Left frame rail, farm drone, outdoors, 3,000 yearly. Arms bend it with 290 N m. Datum: airframe centreline; x aft, y outboard, z up. Neighbours bound y 155-185, z 0-72.

Across, (x, z):
- Frame bolts M6, each in a sleeve 13 x 24.95 between the walls: x -369, -280, 231, 320; z 20, 52
- Outboard dowels 8: (-367.4, 38.9), (-279, 35.4), (230, 36.6), (318.4, 33.1)
- Arm leads 25: (-307, 32), (258, 40)
- Outboard clips M4: 46x54 about (-95, 36), (46, 36)
- Outboard release M5: 12x31 about (-34, 44.5); lead 8: (-34, 12)
- Inboard battery guide M4: (130.3, 19.6), (132.8, 55.5)
- Inboard glides 8: (-160, 57), (5, 57)

Vertical, (x, y):
- Load cells, top, M4: (-128±18, 169), (37±18, 169); leads 8 midway
- Legs, below, M5: (-345±8.8, 164.1), (266±8.8, 164.1)
- Cover screws 4.2, from below: x -324, -236, 198, 336; y 175; those at -236 and 198 in tubes 12, which lead them past the leads
- Tank latch, below: M5 (-27, 170); pin 5: (-66.1, 161.7), (-66.6, 175.6)

The neighbours fix the faces and the holes, and the frame bolts' sleeves fix the wall at 2.5 mm, which leaves material and ends to choose. A closed box suits a member that is bent and twisted by its arms and also has to carry leads inside. I saw it from 6061-T6 box section, 30 x 72 x 2.5 mm, and drill it in a jig.

It is 730 mm long, from x = -384 to 346, which leaves 15 mm beyond the first frame bolts and 26 mm beyond the last.

The weakest bending section is at x = 257, where the 25 mm holes for the arm leads lie in line with a leg screw's holes, 10.2 mm above and 5.5 mm below. The section modulus there is about 6,200 mm³, so 290 N m gives 47 MPa against a yield of 240. At x = -236 and 198, where a 12.2 mm hole below takes a cover screw's tube and a 4.5 mm hole above lets the screw out, it is about 6,600 mm³.

Except at the legs, whose screws pass through, the M4 and M5 places take countersunk rivet nuts, because a 2.5 mm wall is too thin for a good thread. Larger holes opposite the leg screws and the other cover screws let a driver through.

CAD program (build123d, mm):

```python
"""Rail left. Here y runs to the right, so this rail lies at negative y: the brief's y 155-185 is -155 to -185."""

import functools
import math
from build123d import *

RAIL_FRONT, RAIL_REAR, RAIL_W, RAIL_H, RAIL_WALL, RAIL_R = -384, 346, 30, 72, 2.5, 2.5
RAIL_OUT = 185
RAIL_IN, RAIL_Y, RAIL_MID = RAIL_OUT - RAIL_W, RAIL_OUT - RAIL_W / 2, RAIL_H / 2
DECK_T = 2.5
ACCESS_D = 10.2
HARNESS_D = 25
LEAD_D = 8
RIVET_NUT_L = {4: 9.5, 5: 10.5}
CLEAR = {3: 3.4, 4: 4.5, 5: 5.5, 6: 6.6, 8: 9}  # ISO 273 medium
HINGE_X, HINGE_Y, HINGE_DROP = {-1: -307, 1: 258}, 232, 4
HINGE_LEAN = 16
FLANGE_BACK = RAIL_OUT - HINGE_Y
BOLT_COLUMNS = (-27, 62)
BOLT_ROWS = (-16, 16)
DOWELS = [(-26, 11), (60, -10)]
DOWEL_HOLE = 8.05
ARMS = [(-1, -1, -1, 94, (2, -3)), (-1, 1, 1, 90, (1, -2)), (1, -1, 1, 87, (-2, 0)), (1, 1, -1, 88, (-4, 5))]
COVER_SCREW_Y, COVER_SLEEVE_L = 175, 27.5
NOSE_SCREWS, TAIL_SCREWS = [(-324, RAIL_H, 101), (-236, RAIL_H, 108)], [(198, RAIL_H + COVER_SLEEVE_L, 121), (336, RAIL_H, 85)]  # station, boss's foot and top
WELL_X = (NOSE_SCREWS[1][0], TAIL_SCREWS[0][0])
WELL_D = 12
CELL_X = (-128, 37)
CELL_Y = 169
CELL_SCREW_X = 18
GLIDES = [(-160, 57), (5, 57)]
GLIDE_STEM = 8
TANK_LATCH_X = -27
TANK_LATCH_SWING = 20
TANK_LOCK_R = 40
TANK_LOCK_ANGLE = 168
BATTERY_X = 153
BATTERY_LEAN = 4
GUIDE_X = -24
GUIDE_SCREWS = (18, 54)
CLIP_REACH = 212
CLIP_SCREWS = [(x, z) for x in (-23, 23) for z in (-27, 27)]
RELEASE_X = -34
RELEASE_SCREWS = [(x, z) for x in (-6, 6) for z in (29, 60)]
RELEASE_LEAD_Z = 12
LEG_Y = 152
LEG_SPLAY = 36
LEG_PATTERN = [(15, -LEG_SPLAY), (15, LEG_SPLAY), (11, 180)]  # its screws by radius and angle from outboard
LEGS = {-1: (-345, 19, 328, 372), 1: (266, 22.5, 312, 344)}


def outline(corners, plane=Plane.XY):
    """A face through corners (u, v) or (u, v, radius)."""
    spots, edges, ends = [Vector(c[0], c[1]) for c in corners], [], []
    for k, (corner, p) in enumerate(zip(corners, spots)):
        a, b = (spots[k - 1] - p).normalized(), (spots[(k + 1) % len(spots)] - p).normalized()
        r, half = corner[2] if len(corner) > 2 else 0, math.radians(a.get_angle(b)) / 2
        ends.append((p + a * r / math.tan(half), p + (a + b).normalized() * (r / math.sin(half) - r), p + b * r / math.tan(half)) if r else (p, None, p))
    for k, (start, middle, end) in enumerate(ends):
        if (start - ends[k - 1][2]).length > 1e-6:
            edges.append(Edge.make_line(ends[k - 1][2], start))
        if middle is not None:
            edges.append(Edge.make_three_point_arc(start, middle, end))
    return plane.location * Face(Wire(edges))


def rect(u0, u1, v0, v1, r=0):
    return [(u0, v0, r), (u1, v0, r), (u1, v1, r), (u0, v1, r)]


def inset(corners, by, r=0):
    """The outline moved inward, with corners of radius r."""
    spots = [Vector(c[0], c[1]) for c in corners]
    turn = math.copysign(1, sum(spots[k - 1].cross(p).Z for k, p in enumerate(spots)))
    normals = [Vector(0, 0, turn).cross(p - spots[k - 1]).normalized() for k, p in enumerate(spots)]
    moved = [p + (a + b) * (by / (1 + a.dot(b))) for p, a, b in zip(spots, normals, normals[1:] + normals[:1])]
    return [(p.X, p.Y, r) for p in moved]


def polar(r, angle):
    return r * math.cos(math.radians(angle)), r * math.sin(math.radians(angle))


def prism(corners, start, end, plane=Plane.XY, mode=Mode.ADD):
    extrude(outline(corners, plane.offset(start)), end - start, dir=plane.z_dir, mode=mode)


def rods(spots, d, start, end, plane=Plane.XY, mode=Mode.ADD):
    add([Solid.make_cylinder(d / 2, end - start, Plane(plane.from_local_coords((u, v, start)), plane.x_dir, plane.z_dir)) for u, v in spots], mode=mode)


def holes(spots, d, start, end, plane=Plane.XY):
    rods(spots, d, start, end, plane, Mode.SUBTRACT)


def cones(spots, d0, start, d1, end, plane=Plane.XY, mode=Mode.ADD):
    add([Solid.make_cone(d0 / 2, d1 / 2, end - start, Plane(plane.from_local_coords((u, v, start)), plane.x_dir, plane.z_dir)) for u, v in spots], mode=mode)


SIDE = Plane.XZ  # (x, z), with its normal toward -y


def seat(at, normal, x_dir=None):
    return Plane(origin=at, x_dir=x_dir, z_dir=normal).location


CORNERS = [seat((HINGE_X[end], side * HINGE_Y, RAIL_MID + end * HINGE_DROP), (0, 0, end * side), (end, 0, 0)) for end, side, *_ in ARMS]
TRUSS_X = sorted(HINGE_X[end] + end * x for end in (-1, 1) for x in BOLT_COLUMNS)
CLIP_SEAT = {side: Pos(-CLIP_REACH, FLANGE_BACK, -side * HINGE_DROP) for side in (-1, 1)}
BAY = Pos(BATTERY_X, 0, 0) * Rot(0, BATTERY_LEAN, 0)
GUIDES = [BAY * Pos(GUIDE_X, side * RAIL_IN, 0) * Rot(0, 0, 90 + 90 * side) for side in (-1, 1)]
TANK_LOCKS = [polar(TANK_LOCK_R, TANK_LOCK_ANGLE + swing) for swing in (0, TANK_LATCH_SWING)]  # shut and open, from the pivot
LEG_TOPS = [Pos(LEGS[end][0], side * LEG_Y, -DECK_T) for end, side, *_ in ARMS]
LEG_SCREWS = [[(top * Pos(*polar(r, side * (90 + a)))).position for r, a in LEG_PATTERN] for top, (_, side, *_) in zip(LEG_TOPS, ARMS)]


def rail_holes():
    """Holes of the left rail: wall, diameter (or a rivet nut's thread), and places as (x, z) in its side walls or (x, y) in its top and bottom."""
    flat = lambda place: (place.position.X, place.position.Z)
    bolts, leads = [(x, RAIL_MID + z) for x in TRUSS_X for z in BOLT_ROWS], [flat(CORNERS[k]) for k in (0, 2)]
    dowels = [flat(CORNERS[k] * Rot(0, -HINGE_LEAN, 0) * Pos(x, 0, z)) for k in (0, 2) for x, z in DOWELS]
    clips = [flat(CORNERS[k] * CLIP_SEAT[-1] * Pos(x, 0, z)) for k in (0, 2) for x, z in CLIP_SCREWS]
    legs, covers = [(p.X, p.Y) for k in (0, 2) for p in LEG_SCREWS[k][:2]], [(x, -COVER_SCREW_Y) for x, *_ in NOSE_SCREWS + TAIL_SCREWS]
    return [("outer", CLEAR[6], bolts), ("outer", HARNESS_D, leads), ("outer", LEAD_D, [(RELEASE_X, RELEASE_LEAD_Z)]), ("outer", 4, clips),
            ("outer", 5, [(RELEASE_X + x, z) for x, z in RELEASE_SCREWS]), ("outer", DOWEL_HOLE, dowels),
            ("inner", CLEAR[6], bolts), ("inner", HARNESS_D, leads), ("inner", 4, [flat(GUIDES[0] * Pos(0, 0, z)) for z in GUIDE_SCREWS]), ("inner", GLIDE_STEM, GLIDES),
            ("top", ACCESS_D, legs), ("top", CLEAR[4], covers), ("top", LEAD_D, [(x, -CELL_Y) for x in CELL_X]),
            ("top", 4, [(x + way * CELL_SCREW_X, -CELL_Y) for x in CELL_X for way in (-1, 1)]), ("bottom", CLEAR[5], legs),
            ("bottom", 5, [(TANK_LATCH_X, -RAIL_Y)]), ("bottom", CLEAR[5], [(TANK_LATCH_X + x, y - RAIL_Y) for x, y in TANK_LOCKS]),
            ("bottom", ACCESS_D, [spot for spot in covers if spot[0] not in WELL_X]), ("bottom", WELL_D + 0.2, [spot for spot in covers if spot[0] in WELL_X])]


@functools.cache
def make_rail_left():
    walls = {"outer": (RAIL_OUT, -1, SIDE), "inner": (RAIL_IN, 1, SIDE), "top": (RAIL_H, -1, Plane.XY), "bottom": (0, 1, Plane.XY)}
    with BuildPart() as part:
        section = rect(-RAIL_OUT, -RAIL_IN, 0, RAIL_H, RAIL_R)
        prism(section, RAIL_FRONT, RAIL_REAR, Plane.YZ)
        prism(inset(section, RAIL_WALL), RAIL_FRONT, RAIL_REAR, Plane.YZ, Mode.SUBTRACT)
        for side, d, spots in rail_holes():
            face, inward, plane = walls[side]
            holes(spots, d + 2 * (d in RIVET_NUT_L), *sorted((face, face + inward * RAIL_WALL)), plane)
            if d in RIVET_NUT_L:
                (start, d0), (end, d1) = sorted(((face, d + 4), (face + inward, d + 2)))
                cones(spots, d0, start, d1, end, plane, Mode.SUBTRACT)
    return part.part


result = make_rail_left()
```
